A ring is needed for the turning bell of a drone motor. It carries the magnets and closes the magnetic path behind them.

Heights from the motor's mounting face, in mm:
- 42 magnets in a ring 99.94 across outside, from 14.5 to 31.5, bonded inside; 88 g in all.
- The bell's cap sits on top at height 34. Its spigot, 99.94 across and 2.5 deep, is bonded into the ring. The cap is 104 across.
- The fixed base ends at height 11 and must not be touched.
- Speed up to 5,180 rpm; the finished bell is balanced.
- Chemical mist and rinsing.

Yearly need: 12,000.

The magnetic path calls for iron, so the ring is mild steel. Each magnet is about 7.3 mm wide and sends half its flux each way. With roughly 0.9 T in the magnet, a 2 mm wall carries 3.65 x 0.9 / 2 = 1.6 T, close to what this steel takes. That gives 100 mm inside and 104 outside, flush with the cap.

Strength isn't critical. At 5,180 rpm the ring's own mass causes 6 MPa and the magnets add about 5.

It runs from height 12 to 34, which leaves 1 mm over the base and covers the magnets at both ends. The bore is 0.06 mm over magnets and spigot, for adhesive.

I turn it from tube, inside and out in one chucking, so both faces run true and little balancing is left. The outer edges and the upper inner edge have 0.3 mm chamfers; the inner one leads the spigot in. Paint keeps rust away outside and on the lower end. The whole bore and the top face are masked: the adhesive has only 0.03 mm a side in the bore, which a coat of paint would fill, and it must grip steel. The magnets also enter from below, so the bore must be free of paint down to its lower end. Magnets, cap and adhesive then cover the bare steel, except in the bore below height 14.5, which is painted with a brush once the magnets are bonded in.

CAD program (CadQuery, mm):

```python
"""Rotor yoke."""

import cadquery as cq

MOTOR_D = 104
YOKE_BORE = 100
YOKE_Z = (12, 34)
YOKE_CHAMFER = 0.3


yoke = (
    cq.Workplane("XY", origin=(0, 0, YOKE_Z[0]))
    .circle(MOTOR_D / 2)
    .circle(YOKE_BORE / 2)
    .extrude(YOKE_Z[1] - YOKE_Z[0])
    .faces(">Z")
    .edges()
    .chamfer(YOKE_CHAMFER)
    .faces("<Z")
    .edges(cq.selectors.RadiusNthSelector(-1))
    .chamfer(YOKE_CHAMFER)
)

result = yoke
```
